1,500 a year: the upper half of a friction clamp collar, fitted over a shaft and its key. Take the shaft axis as y, z up, y = 0 at mid-width.

- Shaft: 31.75 mm. Key: 6.35 mm square, centred on x = 0, top at z = 18.73, running past both faces. It may push sideways with 2.9 kN.
- Lower half: 52.39 mm outside diameter, y = ±6.35, 0.8 mm edge chamfers, split face at z = -0.8. The gap is 1.6 mm and must stay open. Its work face, y = -6.35, has a groove of 38.8 mm mean diameter, 0.87 wide, 0.14 deep, which continues across the joint.
- Screws: two 1/4-28, 15.88 mm long, at x = ±21.03, y = 0, entering from above. Heads 9.53 mm, fillet beneath 7.06 mm. Tips must end between z = -9.4 and -10.0.
- Loads: 15.1 kN a screw, 3.2 kN along the shaft.

Indoors, oil mist, up to 120 °C.

The tip limits put the screw seats between z = 5.88 and 6.48; I set them at 6.35. That leaves 5.55 mm of steel under each head.

Flat-bottomed 10 mm counterbores clear the heads by 0.24 mm all round. Any wider and they would eat the side walls, which are only 1.35 mm thick and help carry the pull to the crown. The smallest radial section is about 55 mm², so the direct stress is 275 MPa. I therefore order 11SMnPb30 bar to 415 MPa yield. The half is turned as part of a ring, then broached and milled.

The clearance holes are 6.75 mm, with a 7.1 mm countersink so that the head's fillet doesn't ride on the edge.

The keyway is 6.39 mm wide for a hand fit. Its floor at z = 18.98 clears the key by 0.25 mm, so the half bears on the shaft. The split face at z = +0.8 keeps the gap, and the groove and chamfers match the lower half.

CAD program (build123d, mm):

```python
"""Keyed half."""

from math import sqrt
from build123d import *

BORE = (1 + 1 / 4) * IN  # for 1 1/4 in ground shafting
OUTSIDE = (2 + 1 / 16) * IN
WIDTH = 1 / 2 * IN
RADIUS = OUTSIDE / 2
WALL = (OUTSIDE - BORE) / 2
MID_WALL = RADIUS - WALL / 2
CHAMFER = 0.8  # rim and bore, on both faces
GAP = 1.6  # saw cut; it stays open on the shaft
GROOVE_D = 38.8  # marks the work face, which is turned in one chucking with the bore
GROOVE_R = 0.75  # round-bottomed, as a full-radius lathe tool leaves it
GROOVE_DEPTH = 0.14
KEY = 1 / 4 * IN
KEY_SIDE_PLAY = 0.04  # the half slips over the key by hand
KEY_TOP_PLAY = 0.25  # the half bears on the shaft and never on the key
KEYWAY = KEY + KEY_SIDE_PLAY
KEY_FLOOR = sqrt(BORE**2 - KEY**2) / 2 + KEY / 2 + KEY_TOP_PLAY
SCREW_X = (-MID_WALL, MID_WALL)
SEAT = 1 / 4 * IN  # counterbore floor above the shaft's axis
COUNTERBORE = 10  # close round the head, as its walls carry the pull of the screw
CLEARANCE = 17 / 64 * IN  # ASME B18.2.8 close fit
COUNTERSINK = 7.1  # in the seat, clears the fillet under an ASME B18.3 head
COUNTERSINK_ANGLE = 90


def half_ring(side):
    """The turned ring above (1) or below (-1) the saw cut."""
    with BuildPart() as ring:
        with BuildSketch() as section:
            with Locations((MID_WALL, 0)):
                Rectangle(WALL, WIDTH)
            chamfer(section.vertices(), CHAMFER)
            with Locations((GROOVE_D / 2, -WIDTH / 2 + GROOVE_DEPTH - GROOVE_R)):  # the back face is plain
                Circle(GROOVE_R, mode=Mode.SUBTRACT)
        revolve(axis=Axis.Y)
        split(bisect_by=Plane((0, 0, side * GAP / 2), z_dir=(0, 0, side)))
    return ring.part


with BuildPart() as half:
    add(half_ring(1))
    # Keyway
    with BuildSketch(Plane.XZ):
        Rectangle(KEYWAY, KEY_FLOOR, align=(Align.CENTER, Align.MIN))
    extrude(amount=WIDTH / 2, both=True, mode=Mode.SUBTRACT)
    # Screw seats; the counterbores break out of the rim
    with Locations([(x, 0, RADIUS) for x in SCREW_X]):
        CounterBoreHole(CLEARANCE / 2, COUNTERBORE / 2, RADIUS - SEAT)
    with Locations([(x, 0, SEAT) for x in SCREW_X]):
        CounterSinkHole(CLEARANCE / 2, COUNTERSINK / 2, counter_sink_angle=COUNTERSINK_ANGLE)

result = half.part
```
